In a three-phase stator, the end turns of one coil form an arch, and wires of the other phases rise through the room inside it. We need insulation between the two.

Radii are from the motor's axis. The arch has two legs 7.4 mm wide, running radially at 25° to each side of its middle line, and a bow between them with an inside radius of 72.5. Its inner end is at radius 55.5. The arch is 10 mm high. Below the top of the first phase's arches, the slot linings end at 11 mm; below that of the second's, an insulating sheet lies at 10.75 mm. Another sheet lies on each top. Phase voltage comes from a 300 V bus, at up to 155 °C, where thermistors in the end turns trip the drive, and resin fixes everything later. The part goes in by hand after each winding step. 24 per motor, 72,000 a year.

The part has to line three sides of an arch and leave the middle free. A single strip, bent into a U, does that without joints where a wire could find its way through.

I use 0.25 mm PEN film, cut on a steel-rule die and bent hot over a form. It springs lightly against the coil and stays put until the resin comes. PET would bend at less heat, but it is good for 130 °C only, 25 °C less than the coil can reach; PEN is class F, for 155 °C. The back follows the bow at radius 72.3, with 0.2 mm of play. The legs lie along the coil's legs and end at radius 55.5, flush with the coil. The corners are bent to a 3 mm radius.

The height settles itself between two neighbours. The arch needs 10 mm covered, and the nearest thing below, the sheet under the second phase's arches, lies 10.75 mm down. At 10.7 mm the strip reaches 0.7 mm past the copper and clears that sheet by 0.05 mm. A steel-rule die holds only about 0.2 mm, so some strips will touch the sheet; both are film and give, and that does no harm.

The part in CadQuery (millimetres):

```python
"""Coil separator.

Z is the motor's axis, and X the arch's middle line. The strip's lower edge is at z = 0; its upper edge, at z = 10.7, is level with the arch's top.
"""

from math import asin, cos, degrees, radians, sin
import cadquery as cq

SLOTS = 36
SLOT_PITCH = 360 / SLOTS
FILM_T = 0.25                    # PEN, class F for 155 C
COIL_SPAN = 5 * SLOT_PITCH
HEAD_R = (55.5, 81)
HEAD_RISER_W = 7.4
SEPARATOR_R, SEPARATOR_BEND_R, SEPARATOR_H = 72.3, 3, 10.7      # back's radius, corners' bend, height


def polar(r, angle):
    return r * cos(radians(angle)), r * sin(radians(angle))


def separator_room(inset):
    """The room between a coil's risers, inside its bow."""
    riser = HEAD_RISER_W / 2 + inset
    apex = riser / sin(radians(COIL_SPAN / 2))
    r = SEPARATOR_R - inset
    corner = COIL_SPAN / 2 - degrees(asin(riser / r))
    return (
        cq.Workplane("XY")
        .moveTo(apex, 0)
        .lineTo(*polar(r, -corner))
        .threePointArc((r, 0), polar(r, corner))
        .close()
        .extrude(SEPARATOR_H)
        .edges("|Z")
        .edges(">X")
        .fillet(SEPARATOR_BEND_R - inset)
    )


separator = (
    separator_room(0)
    .cut(separator_room(FILM_T))
    .cut(cq.Workplane("XY").circle(HEAD_R[0]).extrude(SEPARATOR_H))
)

result = separator
```
